Design the body of the welding robot's elbow. Datum: where the elbow axis (y) crosses the forearm's roll axis (z). All in mm.

Roll: two bearings 120 × 150 × 16, starting at z −60 and 120, in steel liners 156 outside, z −62 to −41 and (with a seal) 117 to 148. Roll gears 184 and 96 across, z −80 to −64, the small one at x 136 on a 15 × 32 × 9 bearing from z −62; a cover closes them at z −82. Elbow gears 99 and 51 across, y −98 to −84, the small one at x −72; a plate closes them at y −100. Behind them the big one's M6 screw, with a washer 18 across, reaches y −76, and the small one's hub, 21 across, y −75. The small one's shaft runs to the motor through a 16 × 30 × 7 seal, and joins it in a sleeve 21 across. Both lids are drilled to suit you.

Motor: face y 86, x −72, pilot 80, four M6 on 100. Feeder bracket: y 86, M6 at x 12 and 52, z 62 and 102; 100 N. Hose post: M12 at x 0, z 116, seat y −120. Stop buffers, 35 across: M8 at x ±35, y −102, z 129; 10 kN. Harness clip: M5 square to the roll gear case's flank, at x 135, y 64, z −53.

Peak torque 600 N m; keep it light. 300 a year.

Two gear cases, a bearing barrel and a motor seat in one light body call for a casting. At 300 a year a sand pattern pays and a die does not, so it is sand-cast in A356 and milled.

The parting runs through y = 0, where the round barrel draws without added taper. One core forms the barrel, the roll gear case and the way for the motor's shaft; a second forms the elbow's gear chamber. The barrel is 168 mm outside with a 10 mm wall at mid-length.

The liner pockets are 156.2 mm, which leaves 0.1 mm all round for adhesive. They need no fine fit, because the liners are lined up as they are bonded. Each gear turns in a pocket 3 mm larger in diameter, and tapped ports let grease in.

The hose post's boss stands 20 mm off the side face. It is 70 mm across two milled flats, so the same solid block takes the buffers' 10 kN.

Behind the feeder bracket's two M6 threads at x 12 the wall is only 13.0 mm thick. Blind holes with 12 mm of thread, like the two at x 52, would go 14.5 mm deep with the point and break into the barrel. So both are tapped right through, and their screws are set with thread sealant.

The part in build123d (millimetres):

```python
"""Elbow housing."""

import functools
import math
from dataclasses import dataclass
from build123d import *

DRAFT = 1.5  # degrees on castings
STOCK = 3  # on cast faces that are machined
BLEND = 4  # fillets of castings
LEAD = 0.5  # lead-in of seats, spigots and shaft ends
TIGHT = {0: 0.005, 10: 0.01, 25: 0.012, 60: 0.03, 100: 0.02}  # interference of a bearing's pressed ring, from that diameter up
SLIDE, SNUG = 0.004, 0.005  # play of its other ring, or interference if the bearing is preloaded
PITCH = {3: 0.5, 4: 0.7, 5: 0.8, 6: 1, 8: 1.25, 10: 1.5, 12: 1.75, 16: 2}
BEARINGS = {686: (6, 13, 5), 688: (8, 16, 5), 6900: (10, 22, 6), 6901: (12, 24, 6), 6001: (12, 28, 8), 6002: (15, 32, 9),
            6804: (20, 32, 7), 6806: (30, 42, 7), 71810: (50, 65, 7), 71824: (120, 150, 16)}
PRESSED_OUTSIDE = (686, 6900, 6804, 71810)  # the others are pressed on their shafts
PRELOADED = (71810, 71824)
ROLL_SHIM = (120.4, 128, 2)


@dataclass(frozen=True)
class Motor:
    """AC servo motor: square flange, IEC pilot and bolt circle, keyed shaft."""
    side: float
    length: float
    flange: float
    pilot: float
    circle: float
    screw: int
    shaft: int
    shaft_length: float
    seal: tuple = ()  # lip seal in its flange


ELBOW_MOTOR = Motor(95, 215, 10, 80, 100, 6, 12, 28, (12, 22, 7))
PINION_SEAL = (16, 30, 7)  # in the floor of the elbow's gear chamber
GREASE_WAY = 5
WIDE_WASHER = (6.4, 18, 1.6)  # ISO 7093 M6
BUFFER_D = 35
BUFFER_STUD = (8, 10)
BARREL_R, BARREL, BARREL_CORE = 84, (-82, 148), 134
ROLL_FLOOR = -62
ROLL_BEARINGS = (ROLL_FLOOR + ROLL_SHIM[2], 120)
LINER_D, LINER_LIP, BOND = 156, (142, 3), 0.1
ROLL_MODULE, ROLL_TEETH, ROLL_PINION_TEETH = 2, 90, 46
ROLL_X = ROLL_MODULE * (ROLL_TEETH + ROLL_PINION_TEETH) / 2
CASE = [(0, 0, 104), (ROLL_X, 0, 60)]
CASE_FRONT = -43
CASE_SCREWS = [(ROLL_X + 55, 0), (ROLL_X, 55), (ROLL_X, -55), (70, 76), (70, -76), (0, 99), (0, -99), (-70, 70), (-70, -70), (-99, 0)]
ELBOW_MODULE = 1.5
ELBOW_TEETH = 64
ELBOW_PINION_TEETH = 32
ELBOW_X = -ELBOW_MODULE * (ELBOW_TEETH + ELBOW_PINION_TEETH) / 2
SIDE_Y = -100
MOTOR_Y = 86
SIDE_SCREWS = [(66, -42), (66, 42), (22, 74), (-48, 64), (-108, 0), (-70, -44)]
SIDE_DOWELS, CASE_DOWELS = [(68, 0), (-78, 38)], [(100, 58), (100, -58)]
SIDE = [(x, z, 14) for x, z in SIDE_SCREWS]
POST_Z = 116
POST_SCREW = 12
POST_RISE = 20
POST_BOSS_HALF, POST_BOSS_Z, ELBOW_BUFFER_Y, ELBOW_BUFFER_Z = 35, (97, 147), -102, 129
BRACKET_SCREWS = [(12, 62), (52, 62), (12, 102), (52, 102)]
CLIP_BACK, CLIP_Z = 22, -53  # clip on the gear case, where the harness parts for the wrist motors


def circle_of(diameter, count, start=0):
    return [polar(diameter / 2, start + 360 * k / count) for k in range(count)]


def polar(radius, angle):
    return radius * math.cos(math.radians(angle)), radius * math.sin(math.radians(angle))


def corners_of(width, height, centre=(0, 0)):
    return [(centre[0] + a * width / 2, centre[1] + b * height / 2) for a, b in ((1, 1), (-1, 1), (-1, -1), (1, -1))]


def top(z, x=0, y=0):
    """A face that looks along +z."""
    return Plane((x, y, z), (1, 0, 0), (0, 0, 1))


def bottom(z, x=0, y=0):
    """A face that looks along -z; its second coordinate is -y."""
    return Plane((x, y, z), (1, 0, 0), (0, 0, -1))


def near(y, x=0, z=0):
    """A face that looks along -y; its coordinates are x and z."""
    return Plane((x, y, z), (1, 0, 0), (0, -1, 0))


def far(y, x=0, z=0):
    """A face that looks along +y; its coordinates are x and -z."""
    return Plane((x, y, z), (1, 0, 0), (0, 1, 0))


def right(x, y=0, z=0):
    """A face that looks along +x; its coordinates are y and z."""
    return Plane((x, y, z), (0, 1, 0), (1, 0, 0))


def left(x, y=0, z=0):
    """A face that looks along -x; its coordinates are y and -z."""
    return Plane((x, y, z), (0, 1, 0), (-1, 0, 0))


def tight(diameter):
    return max(by for size, by in TIGHT.items() if size <= diameter)


def ease(number):
    """The play of the ring that goes in last."""
    return -SNUG if number in PRELOADED else SLIDE


def seat(number):
    """The bore of a ball bearing: J6, in which it slides, or M6."""
    return BEARINGS[number][1] + (-tight(BEARINGS[number][1]) if number in PRESSED_OUTSIDE else ease(number))


def flipped(points):
    return [(p[0], -p[1], *p[2:]) for p in points][::-1]


def chamfered(profile):
    """The corners of a profile (r, z), where a third number chamfers that corner."""
    out = []
    for before, p, after in zip(profile[-1:] + profile[:-1], profile, profile[1:] + profile[:1]):
        if len(p) == 2:
            out.append(p)
        else:
            out += [tuple(p[i] + (q[i] - p[i]) * p[2] / math.dist(p[:2], q[:2]) for i in (0, 1)) for q in (before, after)]
    return out


def half_section(profile):
    """The sketch of a turned piece, to be revolved about z."""
    return Face(Wire.make_polygon([(r, 0, z) for r, z in chamfered(profile)]))


def hull(circles, inset=0):
    """The sketch that a band makes round circles (x, y, radius), given counter-clockwise."""
    rings = [(Vector(x, y), r - inset) for x, y, r in circles]
    pairs = list(zip(rings, rings[1:] + rings[:1]))
    normals = [math.degrees(math.atan2((b - a).Y, (b - a).X) - math.acos((ra - rb) / (b - a).length)) for (a, ra), (b, rb) in pairs]
    edges = []
    for k, ((a, ra), (b, rb)) in enumerate(pairs):
        start, sweep = normals[k - 1], (normals[k] - normals[k - 1]) % 360
        edges.append(Edge.make_three_point_arc(*(a + Vector(polar(ra, start + f * sweep)) for f in (0, 0.5, 1))))
        edges.append(Edge.make_line(a + Vector(polar(ra, normals[k])), b + Vector(polar(rb, normals[k]))))
    return Face(Wire(edges))


def rounded_box(width, height, radius, centre=(0, 0)):
    return [(x, y, radius) for x, y in corners_of(width - 2 * radius, height - 2 * radius, centre)]


def boss(circles, plane, height, edge=0):
    """A cast boss on a plane, with draft and a rounded rim."""
    outline = hull(circles) if len(circles) > 1 else Face(Wire.make_circle(circles[0][2], top(0, *circles[0][:2])))
    solid = Solid.extrude_taper(outline, Vector(0, 0, height), DRAFT)
    return plane.location * (solid.fillet(edge, solid.edges().group_by(Axis.Z)[-1]) if edge else solid)


def blend(casting, solids, radius):
    """Adds bosses to the casting that is being built, and fillets the seams."""
    before = casting.part
    add(solids)
    faces, middles = [(face, face.edges()) for face in casting.faces()], [edge @ 0.5 for edge in new_edges(before, *solids, combined=casting.part)]
    seams = [(edge, [face.normal_at(edge @ 0.5) for face, edges in faces if edge in edges]) for edge in casting.edges() if any(edge.distance_to(p) < 0.001 for p in middles)]
    fillet([edge for edge, normals in seams if len(normals) == 2 and normals[0].get_angle(normals[1]) > 8], radius)


def rod(diameter, plane, length):
    return Solid.make_cylinder(diameter / 2, length, plane)


def wedge(z0, z1, reach):
    """A slab from z0 to z1 at its edges, and thicker at y = 0: the draft of faces that stand square to the parting."""
    rise = reach * math.tan(math.radians(1.1))
    outline = [(-reach, z0), (0, z0 - rise), (reach, z0), (reach, z1), (0, z1 + rise), (-reach, z1)]
    return Solid.extrude(Face(Wire.make_polygon([(-400, y, z) for y, z in outline])), (800, 0, 0))


def slab(sketch, z0, z1, reach):
    return Solid.extrude(Pos(0, 0, z0 - 10) * sketch, (0, 0, z1 - z0 + 20)) & wedge(z0, z1, reach)


@dataclass
class Holes:
    """A pattern of round features on a face. kind: drill, tap, ream, seat (bored to H7, or for a ball bearing to J6 or M6) or pocket (milled).
    sink: counterbore (diameter, depth) or countersink (diameter,); above: metal that is cleared over the face;
    cored: the hole that is there before; island: a boss that stays in the middle; fine: the pitch, if it isn't coarse."""
    kind: str
    d: float
    depth: float
    face: Plane
    at: list = ((0, 0),)
    through: bool = False
    sink: tuple = ()
    above: float = 0
    cored: float = 0
    island: float = 0
    lead: float = 0
    fine: float = 0

    @property
    def pitch(self):
        return (self.fine or PITCH[self.d]) if self.kind == "tap" else 0

    @property
    def drill(self):
        return round(self.d - self.pitch + 0.01, 1) if self.kind == "tap" else round(self.d - (0.2 if self.d < 13 else 0.5), 1) if self.kind == "ream" else self.d

    @property
    def drilled(self):
        """How deep the drill's full diameter goes."""
        return self.depth + (0 if self.through else 1.6 * self.pitch if self.kind == "tap" else 1 if self.kind == "ream" else 0)

    def solids(self):
        r, inner = self.d / 2, self.island / 2
        mouth = [(r, self.above)]
        if len(self.sink) == 2:
            mouth = [(self.sink[0] / 2, self.above), (self.sink[0] / 2, -self.sink[1]), (r, -self.sink[1])]
        elif self.sink or self.lead:
            wide = self.sink[0] / 2 if self.sink else r + self.lead
            mouth = [(wide, 0), (r, r - wide)]
        floor = [(r, -self.depth), (inner, -self.depth)]
        if self.kind in ("drill", "tap", "ream") and not self.through:
            pilot = [(self.drill / 2, -self.depth), (self.drill / 2, -self.drilled)] if self.kind != "drill" else []
            floor = [(r, -self.depth), *pilot, (0, -self.drilled - 0.182 * self.drill)]
        tool = Solid.revolve(half_section([(inner, mouth[0][1]), *mouth, *floor]), 360, Axis.Z)
        return [self.face.location * Pos(*p) * tool for p in self.at]

    def places(self, lift=0):
        """Where its screws or pins sit: on the face or in the counterbore, or so far above."""
        return [self.face.location * Pos(*p, lift - (self.sink[1] if len(self.sink) == 2 else 0)) for p in self.at]


@dataclass
class Skim:
    """A flat that is milled on a casting: the rectangle from one corner to the other, and the metal over it."""
    face: Plane
    low: tuple
    high: tuple
    above: float = 8

    def solids(self):
        return [self.face.location * Pos(*self.low) * Solid.make_box(self.high[0] - self.low[0], self.high[1] - self.low[1], self.above)]


def grease_ports(depth, face, at=((0, 0),), **more):
    """For DIN 906 M10 x 1 plugs."""
    return Holes("tap", 10, depth, face, at, fine=1, **more)


def machine(*features):
    """Cuts features from the piece that is being built."""
    for feature in features:
        add(feature.solids(), mode=Mode.SUBTRACT)


LINER_DEPTHS = (ROLL_SHIM[2] + BEARINGS[71824][2], BARREL[1] - ROLL_BEARINGS[1])  # the front liner takes the seal too
ROLL_POCKETS = [ROLL_MODULE * (teeth + 2) + 3 for teeth in (ROLL_TEETH, ROLL_PINION_TEETH)]
ELBOW_POCKETS = [ELBOW_MODULE * (teeth + 2) + 3 for teeth in (ELBOW_TEETH, ELBOW_PINION_TEETH)]
CHAMBER_DEEP, CHAMBER_RECESS, CHAMBER_BACK = 18, 26, -62
POST_FACE = near(SIDE_Y - POST_RISE, 0, POST_Z)
BOSS_FLANKS = [face(side * POST_BOSS_HALF, ELBOW_BUFFER_Y, ELBOW_BUFFER_Z) for side, face in ((-1, left), (1, right))]
BOSS_FLATS = [Skim(flank, (-BUFFER_D / 2 - STOCK, -BUFFER_D), (BUFFER_D / 2 + 1, BUFFER_D)) for flank in BOSS_FLANKS]
BOSS_THREADS = [Holes("tap", BUFFER_STUD[0], BUFFER_STUD[1] + 2, flank) for flank in BOSS_FLANKS]
CHAMBER_FLOOR = SIDE_Y + CHAMBER_DEEP
HOUSING_CUTS = [
    Skim(top(BARREL[1]), (-BARREL_R, -BARREL_R), (BARREL_R, BARREL_R)),
    Holes("pocket", LINER_D + 2 * BOND, LINER_DEPTHS[1] + LINER_LIP[1], top(BARREL[1]), cored=BARREL_CORE, lead=LEAD),
    Skim(bottom(BARREL[0]), (-CASE[0][2], -CASE[0][2]), (ROLL_X + CASE[1][2], CASE[0][2])),
    Holes("pocket", ROLL_POCKETS[0], ROLL_FLOOR - BARREL[0], bottom(BARREL[0]), cored=BARREL_CORE),
    Holes("pocket", ROLL_POCKETS[1], ROLL_FLOOR - BARREL[0], bottom(BARREL[0], ROLL_X)),
    Holes("pocket", LINER_D + 2 * BOND, LINER_DEPTHS[0] + LINER_LIP[1], bottom(ROLL_FLOOR), cored=BARREL_CORE, lead=LEAD),
    Holes("seat", seat(6002), BEARINGS[6002][2], bottom(ROLL_FLOOR, ROLL_X), lead=LEAD),
    Holes("pocket", 24, 1, bottom(ROLL_FLOOR + BEARINGS[6002][2], ROLL_X)),
    Holes("tap", 4, 11, bottom(BARREL[0]), CASE_SCREWS),
    Holes("ream", 6, 9, bottom(BARREL[0]), CASE_DOWELS),
    Skim(near(SIDE_Y), (-125, -62), (84, 94), STOCK + 1),
    Holes("pocket", ELBOW_POCKETS[0], CHAMBER_DEEP, near(SIDE_Y)),
    Holes("pocket", ELBOW_POCKETS[1], CHAMBER_DEEP, near(SIDE_Y, ELBOW_X)),
    Holes("pocket", WIDE_WASHER[1] + 6, CHAMBER_RECESS - CHAMBER_DEEP, near(CHAMBER_FLOOR)),
    Holes("seat", PINION_SEAL[1], CHAMBER_RECESS - CHAMBER_DEEP + PINION_SEAL[2], near(CHAMBER_FLOOR, ELBOW_X), lead=LEAD),
    Holes("drill", PINION_SEAL[0] + 4, CHAMBER_BACK - CHAMBER_FLOOR + 1, near(CHAMBER_FLOOR, ELBOW_X), through=True),
    Holes("tap", 8, 16, near(SIDE_Y), SIDE_SCREWS),
    Holes("ream", 6, 9, near(SIDE_Y), SIDE_DOWELS),
    Holes("pocket", 100, 0, POST_FACE, above=STOCK + 1),
    Holes("tap", POST_SCREW, 34, POST_FACE),
    Skim(far(MOTOR_Y), (ELBOW_X - 52, -118), (80, 51), 20),
    Holes("seat", ELBOW_MOTOR.pilot, 4, far(MOTOR_Y, ELBOW_X), lead=LEAD),
    Holes("drill", 25, 40, far(MOTOR_Y - 4, ELBOW_X), through=True),
    Holes("tap", ELBOW_MOTOR.screw, 12, far(MOTOR_Y, ELBOW_X), circle_of(ELBOW_MOTOR.circle, 4, 45)),
    Holes("tap", 6, 16, far(MOTOR_Y), flipped(BRACKET_SCREWS[::2]), through=True),  # at x 12 the wall is too thin for blind holes; sealant on the screws shuts these
    Holes("tap", 6, 12, far(MOTOR_Y), flipped(BRACKET_SCREWS[1::2])),
]
PORT_FACES = [top(CASE_FRONT - 0.5, ROLL_X - 32, -28), Plane((Pos(ELBOW_X, SIDE_Y + 10) * Rot(0, -47, 0) * Pos(0, 0, 40.5))), right(80, SIDE_Y + 10, 21)]
GREASE_PORTS = [*(grease_ports(depth, face, through=True, above=1) for face, depth in zip(PORT_FACES, (19, 15))),
                grease_ports(10, PORT_FACES[2], above=1), Holes("drill", GREASE_WAY, 37, PORT_FACES[2], through=True, above=1)]
CASE_SIDE = math.degrees(math.acos((CASE[0][2] - CASE[1][2]) / ROLL_X))
CLIP_THREAD = Holes("tap", 5, 10, Plane(Pos(ROLL_X, 0, CLIP_Z) * Rot(0, 0, CASE_SIDE) * right(CASE[1][2], CLIP_BACK).location))


@functools.cache
def housing_outside():
    grown = lambda circles, by: [(x, y, r + by) for x, y, r in circles]
    with BuildPart() as casting:
        add(slab(hull(CASE), BARREL[0] - 2, CASE_FRONT - 2, CASE[0][2] + 1))
        blend(casting, [slab(Face(Wire.make_circle(BARREL_R)), CASE_FRONT - 10, BARREL[1] + 2, BARREL_R + 1)], 2 * BLEND)
        add(boss(grown(SIDE, 2.7), near(0), STOCK - SIDE_Y))
        add(boss(rounded_box(2 * (POST_BOSS_HALF + STOCK), POST_BOSS_Z[1] - POST_BOSS_Z[0], 6, (0, sum(POST_BOSS_Z) / 2)), near(-60), STOCK + POST_RISE - SIDE_Y - 60))
        add(boss(rounded_box(ELBOW_MOTOR.side + 5, ELBOW_MOTOR.side + 5, 12, (ELBOW_X, 0)), far(0), MOTOR_Y + STOCK))
        blend(casting, [boss(flipped(rounded_box(64, 64, 12, (32, 82))), far(30), MOTOR_Y + STOCK - 30)], BLEND)
    return casting.part


@functools.cache
def housing_rooms():
    """Two cores: the roll tube's bore with its gear case and the way of the motor's shaft; and the chamber of the elbow's spur pair."""
    bore, seat, wheel = BARREL_CORE / 2, LINER_D / 2 - STOCK, ROLL_POCKETS[0] / 2 - STOCK
    floor, shoulder = ROLL_FLOOR - STOCK, ROLL_BEARINGS[1] - LINER_LIP[1] + STOCK
    hollow = [(50, -20, 12), (50, 36, 12), (15, 60, 12), (-45, 52, 12), (-92, 0, 16), (-66, -20, 12)]
    with BuildPart() as core:
        revolve(half_section([(0, -115), (wheel, -115), (wheel, floor), (bore, floor), (bore, -35), (74, -28), (74, 103), (bore, 110), (bore, shoulder), (seat, shoulder), (seat, 180), (0, 180)]), Axis.Z)
        add(rod(ELBOW_POCKETS[0] / 2, near(-bore - 1), 20), mode=Mode.SUBTRACT)
        add(rod(ROLL_POCKETS[1] - 2 * STOCK, bottom(floor, ROLL_X), 45))
        add(Solid.make_box(30, 30, 45, top(floor - 45, 78, -15)))
        extrude(near(12) * hull(hollow), 12 - CHAMBER_BACK, dir=(0, -1, 0))
        extrude(near(MOTOR_Y - 20, ELBOW_X) * hull(rounded_box(74, 68, 20)), MOTOR_Y - 20 - 8, dir=(0, -1, 0))
    with BuildPart() as chamber:
        add([rod(d - 2 * STOCK, near(CHAMBER_FLOOR - STOCK, x), 45) for d, x in zip(ELBOW_POCKETS, (0, ELBOW_X))])
        add(Solid.make_box(20, 22, 45, near(CHAMBER_FLOOR - STOCK, -58, -11)))
    return core.part, chamber.part


with BuildPart() as housing:
    add(housing_outside())
    add(list(housing_rooms()), mode=Mode.SUBTRACT)
    machine(*HOUSING_CUTS, *BOSS_FLATS, *BOSS_THREADS, *GREASE_PORTS, CLIP_THREAD)

result = housing.part
```
